A mains supply for a network switch draws its cooling air through its rear end, above a circuit board that passes out to a connector. This part closes that end.
- Cover around it: 48.9 mm wide inside, underside of its roof 39.7 mm above the case's underside, inside bend radius 0.8 mm, ending flush with the rear face.
- Base of the case: its side walls stand just inside the cover's and end 13 mm ahead of the rear face.
- Board: top at 6.6 mm, live with 12 V; stay 1.5 mm or more above it.
- Fixing points: one M3 screw through each side of the cover, 6.5 mm ahead of the rear face and 24 mm up.
- Air: 4 l/s inward at up to 40 °C, with little loss of pressure.
- No opening wider than 5 mm.
- No loose burrs, since the air would carry them into the electronics.
- Quantity: 40,000 a year.

Air wants open area and safety wants small holes, so the panel is a grid of forty holes, 4.5 x 4.7 mm, with webs of 0.9. They open about 840 mm². At 4 l/s the air passes at 4.8 m/s, a dynamic pressure of only 13 Pa.

I stamp it from 0.8 mm galvanised steel in a progressive die. The webs are barely wider than the sheet is thick, so the grid is punched a quarter at a time, with the punches well apart. Tumbling then breaks the cut edges.

Two ears fold forward 12 mm inside the cover's walls. Each has a tapped collar drawn 1 mm inward, because 0.8 mm of sheet holds too little thread. The ears stop at 38.7 mm, under the cover's bends, while the middle rises to 39.5 to close the gap. The lower edge at 8.6 mm stays 2 above the board.

The part in FreeCAD (millimetres):

```python
"""Rear panel. x runs across the case, y from its front edge to the rear face at LENGTH, z up from its underside."""

import FreeCAD as App
import Part
from FreeCAD import Vector

WIDTH = 50.5
LENGTH = 315
MID = WIDTH / 2
T, R = 0.8, 0.8  # sheet and inside bend radius
BEND = T + R
INSET = T + 0.1  # the panel sits inside the cover, which is as thick, with 0.1 of play a side
SET_BACK = 0.5
COLLAR_H = 1  # drawn collars, which give three and a half turns of M3
PANEL_Z, EAR_Z, EAR_L, EAR_SCREW = (8.6, 39.5), 38.7, 12, (308.5, 24)  # the rear panel begins 2 over the board; its ears end under the cover's bends
GRILLE_HOLE, GRILLE_PITCH, GRILLE_COUNT = (4.5, 4.7), (5.4, 5.6), (8, 5)


def bent_block(width, depth, radius):
    """A block from the ears' rims backward, with its two rear corners rounded."""
    front = LENGTH - EAR_L
    block = Part.makeBox(
        width, depth, EAR_Z - PANEL_Z[0], Vector(MID - width / 2, front, PANEL_Z[0])
    )
    corners = [
        e
        for e in block.Edges
        if e.BoundBox.ZLength > 1 and e.BoundBox.YMin > front + depth / 2
    ]
    return block.makeFillet(radius, corners)


edge = INSET + BEND + SET_BACK
outer_width = WIDTH - 2 * INSET
panel = bent_block(outer_width, EAR_L, BEND).cut(
    bent_block(outer_width - 2 * T, EAR_L - T, R)
)

top = Part.makeBox(
    WIDTH - 2 * edge, T, PANEL_Z[1] - EAR_Z, Vector(edge, LENGTH - T, EAR_Z)
)
panel = panel.fuse(top)

hole = Part.makeBox(GRILLE_HOLE[0], T, GRILLE_HOLE[1])
hole = hole.makeFillet(T / 2, [e for e in hole.Edges if e.BoundBox.YLength > T / 2])
grille_x = MID - ((GRILLE_COUNT[0] - 1) * GRILLE_PITCH[0] + GRILLE_HOLE[0]) / 2
grille_z = sum(PANEL_Z) / 2 - ((GRILLE_COUNT[1] - 1) * GRILLE_PITCH[1] + GRILLE_HOLE[1]) / 2
grille = [
    hole.translated(
        Vector(grille_x + i * GRILLE_PITCH[0], LENGTH - T, grille_z + j * GRILLE_PITCH[1])
    )
    for i in range(GRILLE_COUNT[0])
    for j in range(GRILLE_COUNT[1])
]
panel = panel.cut(grille)

# Drawn collars, tapped M3
for x, way in ((INSET, 1), (WIDTH - INSET, -1)):
    collar = Part.makeCylinder(
        (3 + T) / 2, T + COLLAR_H, Vector(x, *EAR_SCREW), Vector(way, 0, 0)
    )
    panel = panel.fuse(collar)
screws = Part.makeCylinder(3 / 2, WIDTH, Vector(0, *EAR_SCREW), Vector(1, 0, 0))
panel = panel.cut(screws)

result = panel.removeSplitter()
Part.show(result)
```
